The driver box at the front of the robot needs a rim in its mouth for the door to seal against.

Inside its walls the mouth is 518 mm wide and 264 mm high. The walls are 2 and 3 mm steel sheet and end 17 mm behind the door's outer face. The door carries a sponge seal 8 mm wide, whose outer edge runs 2 mm from the side walls and 3 mm from the top and bottom ones.

One quarter-turn lock sits at mid-height, 70 mm from a side wall. When shut, its cam points at that wall and ends 15 mm short of it. It pulls from behind, on a plane 20 mm behind the door's outer face, with up to 200 N.

Three drivers, each 42 x 168 mm over its ears, go in and out through the mouth. Wet adhesive splashes nearby. 100 a year.

A flat ring answers both needs: the seal presses on its front and the cam pulls on its back. The 17 and 20 mm planes leave exactly 3 mm between them, so it is laser-cut from 3 mm DC01 sheet, welded flush into the mouth and powder coated with the box.

The outline fills the mouth, 518 x 264 mm. The opening is 494 x 238 mm with 4 mm corner radii. That leaves a border of 12 mm at the sides and 13 mm above and below, enough for the whole seal, while the drivers pass easily.

The cam ends 15 mm from the wall and would miss a 12 mm border. A tab 40 mm high therefore reaches 15 mm further in and gives the cam 12 mm to bear on. The ring is held only at the wall, 21 mm from the middle of the cam's grip. At 200 N, and with no more than the tab's 40 mm carrying, it bends there with 4,200/(40 x 3²/6) = 70 MPa, half of the 140 MPa at which the softest DC01 yields.

The model, in build123d:

```python
"""Front box frame.

z = 0 is the door's outer face, and z points out of the box; y is the height above the floor, and x = 0 is the robot's middle.
"""

from build123d import *

WALL = 2
PANEL = 3
HALF_WIDTH = 375
DECK = (315, 325)
MAST_Y = -230
CABINET_Y, CABINET_TOP = (32, HALF_WIDTH), 1662
DOOR_DEPTH, DOOR_GAP, LOCK_INSET = 16, 1, 70
CABINET_LOCK_Z = (553, 1432)
FRONT_BOX_X, FRONT_BOX_Y, FRONT_BOX_Z = (-901, -628), (-228, 296), (430, 698)
BOOM_HALF = 118
DRIVER_BOX_X, DRIVER_BOX_Y, DRIVER_BOX_Z = (-905, -320), (MAST_Y + BOOM_HALF, 56), (1571, 1747)
ADD = Mode.ADD
CUT = Mode.SUBTRACT
WAY = {"+x": (1, 0, 0), "-x": (-1, 0, 0), "+y": (0, 1, 0), "-y": (0, -1, 0), "+z": (0, 0, 1), "-z": (0, 0, -1)}


def about(middle, half):
    return middle - half, middle + half


def middle(span):
    return (span[0] + span[1]) / 2


def flip(span):
    return -span[1], -span[0]


def on_face(way, at, u=0, v=0):
    """The place on a face that looks along way; u and v are the other two coordinates, in the order x, y, z."""
    origin = {"x": (at, u, v), "y": (u, at, v), "z": (u, v, at)}[way[1]]
    return Plane(origin, x_dir=WAY[{"+x": "+y", "-x": "-y", "+y": "-x"}.get(way, "+x")], z_dir=WAY[way]).location


def across(axis, at):
    return {"x": Plane.YZ.offset(at), "y": Plane.XZ.offset(-at), "z": Plane.XY.offset(at)}[axis]


def prism(axis, span, corners, mode=ADD):
    """Extrudes an outline along an axis; a corner's third number is its radius."""
    with BuildSketch(across(axis, span[0])) as section:
        Polygon(*[corner[:2] for corner in corners], align=None)
        for u, v, radius in (corner for corner in corners if len(corner) == 3 and corner[2]):
            fillet(section.vertices().sort_by_distance((u, v, 0))[0], radius)
    extrude(section.sketch, amount=span[1] - span[0], dir=WAY["+" + axis], mode=mode)


def rectangle(us, vs, radius=0):
    return [(us[0], vs[0], radius), (us[1], vs[0], radius), (us[1], vs[1], radius), (us[0], vs[1], radius)]


LOCKS = [
    *[on_face("+x", 0, CABINET_Y[0] + WALL + LOCK_INSET, z) for z in CABINET_LOCK_Z],
    on_face("-x", FRONT_BOX_X[0], FRONT_BOX_Y[0] + PANEL + LOCK_INSET, middle(FRONT_BOX_Z)) * Rot(0, 0, 180),
    on_face("+y", DRIVER_BOX_Y[1], DRIVER_BOX_X[0] + WALL + LOCK_INSET, middle(DRIVER_BOX_Z)) * Rot(0, 0, 180),
]
FRAME_DEPTH = DOOR_DEPTH + DOOR_GAP
FRAME_INSET = 15
TONGUE_Z = (-FRAME_DEPTH - PANEL - 5, -FRAME_DEPTH - PANEL)
DOOR_FACES = [on_face("+x", 0), on_face("-x", FRONT_BOX_X[0]), on_face("+y", DRIVER_BOX_Y[1])]
DOOR_SPANS = [(CABINET_Y, (DECK[1] + 1, CABINET_TOP)), (flip(FRONT_BOX_Y), FRONT_BOX_Z), (flip(DRIVER_BOX_X), DRIVER_BOX_Z)]


def inset(door, by, radius):
    return rectangle(*[(low + by, high - by) for low, high in DOOR_SPANS[door]], radius)


FRONT_INSIDE = (FRONT_BOX_Y[0] + PANEL, FRONT_BOX_Y[1] - PANEL)
door = 1
outline = rectangle(flip(FRONT_INSIDE), (FRONT_BOX_Z[0] + WALL, FRONT_BOX_Z[1] - WALL))
locks = LOCKS[2:3]

zs = (TONGUE_Z[1], -FRAME_DEPTH)
with BuildPart() as frame:
    prism("z", zs, outline)
    prism("z", zs, inset(door, FRAME_INSET, 4), CUT)
    for lock in locks:
        u, v, _ = (DOOR_FACES[door].inverse() * lock).position
        prism("z", zs, rectangle(about(u + (54 if door else -54), 11), about(v, 20), 4))

result = frame.part
```
